Please design the hour hand of a large wall clock with black hands, 1,500 a year.

It goes on an acetal pipe, 5 mm in diameter and 2 mm long, above a step 6 mm across. The pipe turns on a steady metal shaft with 0.05 mm of play a side, and must not be squeezed onto it. The fitter pushes the hand on and must still be able to turn it to twelve; after that it has to stay put for years.

Heights from the step: the fixed bush ends 2 mm behind it, and the back of the minute hand is 4.4 mm in front. Keep at least 1.5 mm clear of both.

The numerals run from radius 137.5 to 213, and the minute hand is 207 long. The hour hand should just reach into the numerals and be told apart at a glance. Its weight moment may be 2 N mm at most. Dry rooms.

The grip on the pipe is the hard part. A solid collar tight enough to hold could close the acetal onto the shaft. I fold four leaves, each 2 mm wide, up from the hub to form a sprung collar 2.2 mm high. Its bore is 4.94 mm, so the squeeze is a nominal 0.03 mm a side against 0.05 of play. A bell mouth leads it on and seats on the step. The bore stays free of paint. I expect the grip to remain well above the hand's weight moment as the acetal relaxes, but that needs a trial.

The blade is 159 mm long, with a leaf and a spade tip that set it apart from the minute hand. Aluminium 5052-H32 at 0.6 mm keeps the moment to an estimated 1.3 N mm. A pressed ridge, 1.5 mm high, stiffens the leaf. The outline is laser cut and one press stroke forms ridge and collar. It clears the bush by 1.8 mm and the minute hand by 2.4.

The model, in OpenSCAD:

```openscad
// Hour hand. z = 0 is the hand's back, 0.2 mm behind the pipe's step; z runs forward, toward the minute hand.

$fn = 96;
eps = 0.01;
arc_steps = 48;

PIPE_D = 5;
HAND_T = 0.6;
HUB_R = 10.5;
TIP_R = 1.25;
MINUTE_L = 207;
HOUR_L = 159;
HOUR_LEAF = [[9, 2.8], [45, 7.2], [78, 1.8]];
HOUR_SPADE = [[90.5, 1.5], [95, 7], [102, 7.2]];
HOUR_FLANK = [[113, 3.5], [128, 1.7]];
// a ridge stiffens the blade
CREASE_W = 11;
CREASE_H = 1.5;
CREASE_CREST = 0.5;
COLLAR_BORE = PIPE_D - 0.06; // bare of paint; tight by less than the pipe's running play, so that it cannot close the pipe onto the shaft
// drawn from the hour hand's hub; its bell mouth leads it onto the pipe
COLLAR_H = 2.2;
COLLAR_BEND = 0.6;
// the collar is slit into four leaves that spring onto the pipe
LEAF_W = 2;
LEAF_ROOT_R = 4;

function cross2(u, v) = u[0] * v[1] - u[1] * v[0];

// Centre of the circle through a, b and c.
function arc_centre(a, b, c) =
    let (u = b - a, v = c - a, d = 2 * cross2(u, v))
    a + [v[1] * (u * u) - u[1] * (v * v), u[0] * (v * v) - v[0] * (u * u)] / d;

// Points of the arc from a through b to c, without a itself.
function arc_to(a, b, c) =
    let (
        m = arc_centre(a, b, c),
        r = norm(a - m),
        from = atan2(a[1] - m[1], a[0] - m[0]),
        to = atan2(c[1] - m[1], c[0] - m[0]),
        sweep = cross2(b - a, c - a) > 0
            ? (to - from + 360) % 360
            : -((from - to + 360) % 360)
    )
    [for (i = [1 : arc_steps])
        let (t = from + sweep * i / arc_steps)
        m + r * [cos(t), sin(t)]];

// One face of a hand's sheet, with all that lies behind it: flat, but for a ridge from the hub to end.
module crease(end, lift) {
    translate([0, 0, lift]) {
        translate([-1.5 * MINUTE_L, -2 * HUB_R, -HUB_R])
            cube([3 * MINUTE_L, 4 * HUB_R, HUB_R]);
        hull()
            for (x = [HUB_R, end])
                translate([x, 0, 0])
                    cylinder(h = CREASE_H, r1 = CREASE_W / 2, r2 = CREASE_CREST / 2);
    }
}

module creased(end) {
    difference() {
        intersection() {
            children();
            crease(end, HAND_T);
        }
        crease(end, 0);
    }
}

// The hour hand's outline, thick enough to hold the crease.
module hour_blank() {
    edge = concat(
        [HOUR_LEAF[0]],
        arc_to(HOUR_LEAF[0], HOUR_LEAF[1], HOUR_LEAF[2]),
        [HOUR_SPADE[0]],
        arc_to(HOUR_SPADE[0], HOUR_SPADE[1], HOUR_SPADE[2]),
        arc_to(HOUR_SPADE[2], HOUR_FLANK[0], HOUR_FLANK[1]),
        [[HOUR_L - TIP_R, TIP_R]]
    );
    translate([0, 0, -CREASE_H])
        linear_extrude(3 * CREASE_H) {
            polygon(concat(
                edge,
                [for (i = [len(edge) - 1 : -1 : 0]) [edge[i][0], -edge[i][1]]]
            ));
            translate([HOUR_L - TIP_R, 0])
                circle(r = TIP_R);
            circle(r = HUB_R);
        }
}

// A face of the hour hand's drawn collar, filled: the bore at 0, the outside at the sheet's thickness.
module collar(grow) {
    r = COLLAR_BORE / 2 + grow;
    bend = COLLAR_BEND + HAND_T - grow;
    rotate_extrude()
        polygon(concat(
            [[0, -HAND_T], [r + bend, -HAND_T]],
            [for (i = [0 : 24])
                let (a = 90 * i / 24)
                [r + bend * (1 - sin(a)), grow + bend * (1 - cos(a))]],
            [[r, COLLAR_H + eps], [0, COLLAR_H + eps]]
        ));
}

module collar_slits() {
    translate([0, 0, -eps])
        linear_extrude(COLLAR_H + 2 * eps)
            difference() {
                circle(r = LEAF_ROOT_R);
                square([HUB_R, LEAF_W], center = true);
                square([LEAF_W, HUB_R], center = true);
            }
}

// only the part of the collar above the hand's back
module drawn() {
    intersection() {
        cylinder(h = COLLAR_H, r = HUB_R);
        collar(HAND_T);
    }
}

difference() {
    union() {
        creased(HOUR_LEAF[2][0])
            hour_blank();
        drawn();
    }
    collar(0);
    collar_slits();
}
```
